The plate that closes a delivery robot's cabinet frame. Datum: midline at the axle, y forward, underside z = 0.

- Four uprights, M8, at (±175, -140) and (±175, 45), each with a 4 mm pin 11.6 outboard and 11.6 behind.
- Door jambs, M5, at (±190, -203.5).
- Door's top pivot: plastic bush 8 mm outside, 6 long, at (-165, -216).
- Door stay's anchor, M6, at (-30, -170): 730 N sideways, 30 below.
- Top cover's posts, screwed from below, 4.2 mm, at (±140, -95) and (±140, 40).
- Front panel (±100, 97) and shell (±211, -140), (±211, 35): M4 from above.
- Router, M4, 70 x 50 round (-90, -155), from below. Circuit board, M3, 100 x 70 round (62, -140).
- Cable grommets for 20 mm holes at (±60, 96) and (±175, -112). The front cables arrive with plugs on.
- Shell inside: x = ±225; rear bowed, radius 397, crown y = -263.
- Front panel inside, at this height: y = 118 in the middle, 115 at x = ±70, 98 at x = ±170.
- 150 a year.

So many units meet here that one flat plate, laser-cut and then drilled and tapped in a jig, is the surest way to keep them in place. I choose 6 mm aluminium. That is as thick as the pivot bush is long, and it gives M4 and M3 screws enough thread without nuts. The stay's 730 N at 30 mm makes 22 N m. Borne by a strip 100 mm wide, that is 36 MPa, well within the alloy.

The rear edge follows the bowed shell 1 mm inside it, and the sides stay 6 mm clear. The pivot's hole is reamed and has a small lead-in on the underside, where the bush is pressed in.

The two front grommet holes open to the front edge through 8 mm notches, so a cable slips in sideways and its plug needn't pass a 20 mm hole. The two rear ones are plain holes. Uprights, jambs, stay, router and the top cover's posts have clearance holes; front panel, shell and circuit board have threads.

The part in build123d (millimetres):

```python
"""Roof. Drawn at its height in the robot: the underside, the brief's z = 0, lies at z = 1059 here. x and y are the brief's."""

import math
from build123d import *

WALL = 3  # all ABS covers
GLUE = 0.1  # bond line
HALF = 228  # half width of tower and waist
REAR_Y = -266  # crown of the bowed rear
BOW_R = 400
BOW_ANGLE = 28  # half angle of the bow
CORNER_R = 58
OPENING_Z = (476, 1059)
DOOR_NOSE_R = 13
PIVOT_X = -165
sin, cos, tan = (lambda a, f=f: f(math.radians(a)) for f in (math.sin, math.cos, math.tan))
BOW_Y = REAR_Y + BOW_R  # centre of the bow
PIVOT_Y = BOW_Y - math.sqrt((BOW_R - DOOR_NOSE_R) ** 2 - PIVOT_X ** 2)
SIDES = (-1, 1)
PLATE_T = 6  # deck, roof and arch brackets
CLEAR = {3: 3.4, 4: 4.5, 5: 5.5, 6: 6.6, 8: 9}  # clearance holes, ISO 273 medium
LEAD_IN = 0.3  # of reamed seats
BOARD_EDGE = 5
TOWER_BOARD, TOWER_BOARD_AT = (110, 80), (62, -140)
MODEM_AT = (-90, -155)
MODEM_PITCH = (70, 50)
DECK_Z, ROOF_Z = OPENING_Z[0] - PLATE_T, OPENING_Z[1]  # undersides
SILL_Z, ATTIC_Z = DECK_Z + PLATE_T, ROOF_Z + PLATE_T
PLATE_HALF_X, PLATE_CORNER_R = 219, 44
ROOF_FRONT = [(PLATE_HALF_X, 64), (170, 94), (70, 112)]
REAR_PILLAR, FRONT_PILLAR = (125, -165), (80, 112)  # pillars under the cabinet; they have no holes in this plate
PIN_HOLE = 4.2
POST_X, POST_Y = 175, (-140, 45)
ROOF_GROMMET, ATTIC_GROMMET, GROMMET_D, GROMMET_NOTCH = (60, 96), (175, -112), (20, 15), 8  # the front ones are slit, and lie in open notches
JAMB_END_AT = (190, -203.5)
PIVOT_BUSH_D = 8  # plastic bush 6 x 8 x 6 in H7
STAY_POST_AT = (-30, -170)
BLOCK = (22, 25)
BLOCK_X = HALF - WALL - GLUE - BLOCK[0] / 2
BLOCK_HOLE_X = BLOCK_X - 3
HEAD_BLOCK_Y = (-140, 35)
STAY_Z = 348
RAILS = {  # half width, z of the bonded strip, x and y of the posts, z of their seat
    "foot": (115, (SILL_Z, 494), (100, 203), SILL_Z), "head": (115, (ATTIC_Z, ATTIC_Z + 14), (100, 97), ATTIC_Z), "brow": (165, (438, 456), (150, 198), DECK_Z),
    "upper tail": (140, (330, STAY_Z), (REAR_PILLAR[0], -225), STAY_Z)}
CAP_POST_X, CAP_POST_Y = 140, (-95, 40)


def fold(points, radii):
    """Straights and arcs of a line whose corners are rounded: (start, middle, end, radius), the radius 0 on a straight."""
    points, runs = [Vector(p) for p in points], []
    start = points[0]
    for before, corner, after, r in zip(points, points[1:], points[2:], radii):
        a, b = (corner - before).normalized(), (after - corner).normalized()
        half = a.get_angle(b) / 2
        enter, leave = corner - a * r * tan(half), corner + b * r * tan(half)
        runs += [(start, (start + enter) / 2, enter, 0), (enter, corner + (b - a).normalized() * r * (1 / cos(half) - 1), leave, r)]
        start = leave
    return runs + [(start, (start + points[-1]) / 2, points[-1], 0)]


def fold_edges(runs):
    return [Edge.make_three_point_arc(a, m, b) if r else Edge.make_line(a, b) for a, m, b, r in runs if (b - a).length > 1e-6]


def rounded_polygon(points, radii):
    radii = radii if isinstance(radii, list) else [radii] * len(points)
    start = (Vector(points[0]) + Vector(points[-1])) / 2
    return Face(Wire(fold_edges(fold([start, *points, start], radii))))


def plan_line(front_y, inset=WALL / 2):
    """Corners and radii of the U that tower and waist are bent to."""
    x, apex = HALF - inset, BOW_Y - (BOW_R - inset) / cos(BOW_ANGLE)
    y = apex + x * tan(BOW_ANGLE)
    return [(-x, front_y), (-x, y), (0, apex), (x, y), (x, front_y)], [CORNER_R - inset, BOW_R - inset, CORNER_R - inset]


def pairs(x, *ys):
    """Places left and right of the middle."""
    return [(side * x, y) for side in SIDES for y in ys]


def grid(pitch, at=(0, 0)):
    """The four corners of a hole pattern."""
    return [(at[0] + a * pitch[0] / 2, at[1] + b * pitch[1] / 2) for a in SIDES for b in SIDES]


def holes(points, d):
    """Through holes along z in the piece that is being built."""
    return [Solid.make_cylinder(d / 2, 2400, Plane((x, y, -1200))) for x, y in points]


def lead_in(at, way, d):
    """The chamfer at the mouth of a hole that runs this way."""
    return Solid.make_cone(d / 2 + LEAD_IN, d / 2 - LEAD_IN, 2 * LEAD_IN, Plane(at, z_dir=way))


PILLARS = pairs(*REAR_PILLAR) + pairs(*FRONT_PILLAR)
POSTS = pairs(POST_X, *POST_Y)
PROFILE_VOID_PITCH = 23.2
PILLAR_PINS, POST_PINS = ([(x + math.copysign(PROFILE_VOID_PITCH / 2, x), y - PROFILE_VOID_PITCH / 2) for x, y in bars] for bars in (PILLARS, POSTS))
RAIL_HOLES = {name: pairs(*at) for name, (_, _, at, _) in RAILS.items()}


def board_holes(size, at=(0, 0)):
    return grid([v - 2 * BOARD_EDGE for v in size], at)


def cabinet_plate(front, z, inward, clear_4, more):
    """Deck or roof: follows the shell's bowed rear, and carries posts, jambs and one of the door's bushes."""
    corners, radii = plan_line(0, WALL + 1)
    apex = corners[2]
    half = [(PLATE_HALF_X, apex[1] + PLATE_HALF_X * tan(BOW_ANGLE)), *front]
    half_radii = [PLATE_CORNER_R, 10, 60, 60]
    with BuildPart() as plate:
        outline = rounded_polygon([*half[1:], *[(-x, y) for x, y in half[::-1]], apex, half[0]], half_radii[1:] + half_radii[::-1] + [radii[1], half_radii[0]])
        extrude(outline.moved(Pos(0, 0, z)), PLATE_T, dir=(0, 0, 1))
        for points, d in ((POSTS, CLEAR[8]), (POST_PINS, PIN_HOLE), (pairs(*JAMB_END_AT), CLEAR[5]), ([(PIVOT_X, PIVOT_Y)], PIVOT_BUSH_D), (clear_4, CLEAR[4]), *more):
            add(holes(points, d), mode=Mode.SUBTRACT)
        add(lead_in((PIVOT_X, PIVOT_Y, z + (1 + inward) * PLATE_T / 2), (0, 0, -inward), PIVOT_BUSH_D), mode=Mode.SUBTRACT)
    return plate.part


with BuildPart() as roof:
    add(cabinet_plate(ROOF_FRONT, ROOF_Z, -1, pairs(CAP_POST_X, *CAP_POST_Y) + grid(MODEM_PITCH, MODEM_AT),
                      [(pairs(*ROOF_GROMMET) + pairs(*ATTIC_GROMMET), GROMMET_D[0]), ([STAY_POST_AT], CLEAR[6]),
                       (RAIL_HOLES["head"] + pairs(BLOCK_HOLE_X, *HEAD_BLOCK_Y), 4), (board_holes(TOWER_BOARD, TOWER_BOARD_AT), 3)]))
    with Locations([(x, y, ROOF_Z) for x, y in pairs(*ROOF_GROMMET)]):
        Box(GROMMET_NOTCH, 2 * GROMMET_D[0], PLATE_T, align=(Align.CENTER, Align.MIN, Align.MIN), mode=Mode.SUBTRACT)

result = roof.part
```
